- Left half of the red lamp bar across the front of an outdoor robot. LEDs shine through it from a board behind.
- Datum: middle of the deck's front edge, on its underside; x left, y forward, z up.
- It continues the nose's faceted face, which runs from a top line (0, 36, 110), (78, 30, 111.5), (124, 3, 109), (140, −7, 108), (179.5, −30.5, 104) down to (0, 96, 67), (78, 87, 68), (126, 67, 71), (142, 57, 72), (188, 17, 75).
- Seen from the front, the nose ends at (0, 101), (72, 101), (86, 90), (152, 91), (172, 102) in x and z, and rises from there toward (174, 115); the lens is bonded to that edge. These points hold at y = −39; forward of that the edge closes in on the lens by 1.2°.
- A right-hand lens meets it at x = 0.
- The roof's foam strip presses on its top, from 5 to 11 mm behind the top line.
- At the outer end a foam pad on the fender, from x = 161 to 174, butts on the lens at y = −29. There the roof's strip runs on over the pad to the fender's ledge.
- Sunlight, rain, −20 to 45 °C.
- 100 needed a year.

This is a small faceted piece in a colour that must pass light, and 100 a year would not carry a polished mould. I print it in clear red resin and lacquer it, because the resin itself won't stand sunlight for long.

The outer face repeats the nose's facets, so the lamp lies flush. The wall is 3 mm throughout, which keeps the red even across the bar. Along the top the lens turns inward as a ledge 14 mm deep: the roof's strip needs 11, and the rest allows for its position. From about x = 150 outward the ledge is cut off at y = −29 to make room for the fender's pad, and about 3 mm of it is left at the end; there the pad and the fender's ledge carry the rest of the strip.

The edge toward the nose is drawn in by 0.1 mm to leave room for adhesive. At the middle the lens stops 0.15 mm short, so the two halves never push each other off their bonds. That leaves a slot of 0.3 mm between them, which would let rain in if it stayed open. Once both halves are bonded, and with the nose still off the robot, I have the slot filled over its whole length, up the face and back along the ledge, with clear neutral-cure silicone, which is too soft to push them apart. It is pressed in from outside until it shows behind, and wiped flush, so that the roof's strip lies flat across it.

The model, in FreeCAD:

```python
"""Left front lens. The origin is on the ground under the robot's middle: x left, y backward, z up. The brief's datum lies at (0, -304, 305), and its y has the opposite sign."""

import math

import FreeCAD as App
import Part
from FreeCAD import Vector

SEAM = 0.3  # between the two halves; filled with clear silicone once both are bonded
TOP_Z = 446
CREASE_R = 5
RIB_DRAFT = 0.6
LEDGE = 13
NOSE_ROWS = [[(179.5, -273.5, 409), (140, -297, 413), (124, -307, 414), (78, -334, 416.5), (0, -340, 415)],
             [(188, -321, 380), (142, -361, 377), (126, -371, 376), (78, -391, 373), (0, -400, 372)],
             [(187, -320, 362), (134, -369, 361), (122, -376, 361), (76, -396, 360), (0, -404, 359)],
             [(186, -318, 351), (139, -365, 351), (127, -355, 350), (74, -383, 349), (0, -390, 349)],
             [(184.5, -314.5, 319), (156, -349, 319), (144, -341, 319), (74, -390, 319), (0, -396, 319)],
             [(180, -337, 275), (172, -345, 275), (161, -339, 275), (74, -397, 275), (0, -404, 275)],
             [(157, -354, 244), (149, -361, 244), (139, -357, 246), (74, -401, 246), (0, -410, 248)],
             [(148, -357, 234), (140, -364, 234), (131, -361, 235), (72, -388, 237), (0, -394, 238)],
             [(136, -360, 215), (128, -366, 215), (119, -366, 215), (70, -381, 215), (0, -387, 215)]]  # the nose's face, row by row from the top; the lens uses the first two rows
FRONT_LAMP = [(174, 420), (172, 407), (152, 396), (86, 395), (72, 406)]  # x, z
LENS_T, LENS_BOND = 3, 0.1
BOTH = (-1, 1)


def mirrored(half):
    """An outline from its half on +x."""
    return [*half, *[(-p[0], *p[1:]) for p in half[::-1] if p[0]]]


def outline(points, y, inset):
    """The closed wire at y through points in x and z, given clockwise, with its sides moved inward by inset."""
    points = [Vector(x, y, z) for x, z in points]
    normals = []
    for a, b in zip(points, points[1:] + points[:1]):
        normals.append(Vector(b.z - a.z, 0, a.x - b.x).normalize())
    corners = []
    for i, p in enumerate(points):
        m, n = normals[i - 1], normals[i]
        corners.append(p + (m + n) * (inset / (1 + m.dot(n))))
    return Part.makePolygon(corners + corners[:1])


def sunk(net, depth):
    """The net of a faceted skin, moved inward by depth; its edges stay square to the seams."""
    rows, columns, out = len(net), len(net[0]), []
    for i in range(rows):
        out.append([])
        for j in range(columns):
            normals = [((net[i + a][j] - net[i][j]) * a).cross((net[i][j + b] - net[i][j]) * b).normalize()
                       for a in BOTH for b in BOTH if 0 <= i + a < rows and 0 <= j + b < columns]
            move = sum(normals, Vector()).normalize()
            for _ in range(30):
                move = move + sum((n * (1 - n.dot(move)) for n in normals), Vector()) * (1 / len(normals))
            out[-1].append(net[i][j] - move * depth)
    return out


def spans(lines, radius):
    """Across a net: the flat stretches and the rounded creases in turn, as (cell, share of the cell)."""
    shares = [min(radius * len(lines) / sum((line[k + 1] - line[k]).Length for line in lines), 0.35) for k in range(len(lines[0]) - 1)]
    last, out = len(shares) - 1, []
    for k, share in enumerate(shares):
        start, end = (k, share if k else 0), (k, 1 - share if k < last else 1)
        out += [[start, end]] + ([[end, (k, 1), (k + 1, shares[k + 1])]] if k < last else [])
    return out


def on_net(net, u, v):
    (i, s), (j, t) = u, v
    return (net[i][j] * (1 - t) + net[i][j + 1] * t) * (1 - s) + (net[i + 1][j] * (1 - t) + net[i + 1][j + 1] * t) * s


def bezier_face(poles):
    surface = Part.BezierSurface()
    surface.increase(len(poles) - 1, len(poles[0]) - 1)
    for i, row in enumerate(poles):
        for j, pole in enumerate(row):
            surface.setPole(i + 1, j + 1, pole)
    return surface.toShape()


def blended(outer, inner, radius):
    """The solid between two nets of points: facets, with their creases rounded over about radius."""
    down, over = spans(list(zip(*outer)), radius), spans(outer, radius)
    patches = [[[on_net(net, u, v) for v in b] for u in a] for net in (outer, inner) for a in down for b in over]
    patches += [[[on_net(net, u, v) for v in b] for net in (outer, inner)] for u in (down[0][0], down[-1][-1]) for b in over]
    patches += [[[on_net(net, u, v) for u in a] for net in (outer, inner)] for v in (over[0][0], over[-1][-1]) for a in down]
    skin = Part.makeCompound([bezier_face(p) for p in patches])
    skin.sewShape()
    solid = Part.makeSolid(skin.Shells[0])
    if solid.Volume < 0:
        solid.reverse()
    return solid


def end_net(rows):
    return [[Vector(*p) for p in mirrored(row)[::-1]] for row in rows]


def lamp_band(gap=0):
    length = 110
    points = mirrored(FRONT_LAMP)
    taper = length * math.tan(math.radians(2 * RIB_DRAFT))
    return Part.makeLoft([outline(points, -265, gap), outline(points, -265 - length, gap + taper)], True, True)


brow = end_net(NOSE_ROWS[:2])
net = [[p - Vector(p.x, p.y, 0).normalize() * (LEDGE + 1) for p in brow[0]], *brow]
lens = blended(net, sunk(net, LENS_T), CREASE_R)
lens = lens.common(lamp_band(LENS_BOND))
lens = lens.common(Part.makeBox(200 - SEAM / 2, 400 - 275, TOP_Z, Vector(SEAM / 2, -400, 0)))

result = lens
Part.show(result)
```
